A welding lead climbs the outside of a robot's lower arm and must not rub, snag or catch spatter on the way. This part guides it between two clips on a flat, curved cover.

Datum: the centre of the cover's bow.
- The clips sit at radius 790 mm, at -13.3° and 15.6°. They hold a 22 mm outside diameter and are 18 mm wide. The inner half of each holds this part; the outer half squeezes a rubber bush, ordered to suit the bore.
- The lead's bundle is 17.6 mm across and is drawn through at assembly.
- Cover screws stand at radii 753 and 827 mm, at -9.1°, 1.2° and 11.1°, with heads 8.5 mm across and 5 mm high.
- The stretch of lead that this part carries weighs under 1 kg; the arm swings at 225°/s.
- Yearly need: 400.

The clips fix the outside at 22 mm. A 1 mm wall leaves a 20 mm bore, so the 17.6 mm bundle has 1.2 mm all round and can be drawn through. Mild steel S235 tube resists spatter, bends easily and takes paint.

A straight tube would be simpler, but between these clips its middle would lie at 790 x cos 14.4° = 765 mm radius. Level with the tops of the screw heads its side would reach 756 mm, and the middle screw's head reaches 757 mm. So the tube follows the bow at 790 mm.

That radius is 36 times the diameter. The outer side stretches by only 11 / 790 = 1.4 %, so the tube can be rolled without a mandrel. It spans 28.9°, about 398 mm, and ends at the middle of each clip, which leaves the other half for the bush. The bore's edge is rounded by 0.3 mm at both ends: left sharp, it could cut the lead's sleeve as the lead is drawn through. The outside edges don't touch the lead, and are only deburred.

CAD program (CadQuery, mm):

```python
"""Cable pipe. The origin is the centre of the bow; the tube starts at 0 degrees, on +X, and this end sits in the clip at -13.3 degrees."""

import math
import cadquery as cq

ARM_BOW_AT = 290
ARM_BOW_R = 790
PIPE_CLIP_ROWS = (108, 502)
PIPE_D = 22
PIPE_WALL = 1
BORE_ROUNDING = 0.3  # at both ends, so that the lead's sleeve isn't cut; the outside edges are deburred


def arm_angle(z):
    return math.degrees(math.asin((z - ARM_BOW_AT) / ARM_BOW_R))


result = (
    cq.Workplane("XZ")
    .moveTo(ARM_BOW_R, 0)
    .circle(PIPE_D / 2)
    .circle(PIPE_D / 2 - PIPE_WALL)
    .revolve(arm_angle(PIPE_CLIP_ROWS[1]) - arm_angle(PIPE_CLIP_ROWS[0]), (0, 0, 0), (0, 1, 0))
    .edges(cq.selectors.RadiusNthSelector(0))  # the two edges of the smallest radius are the bore's
    .fillet(BORE_ROUNDING)
)
```
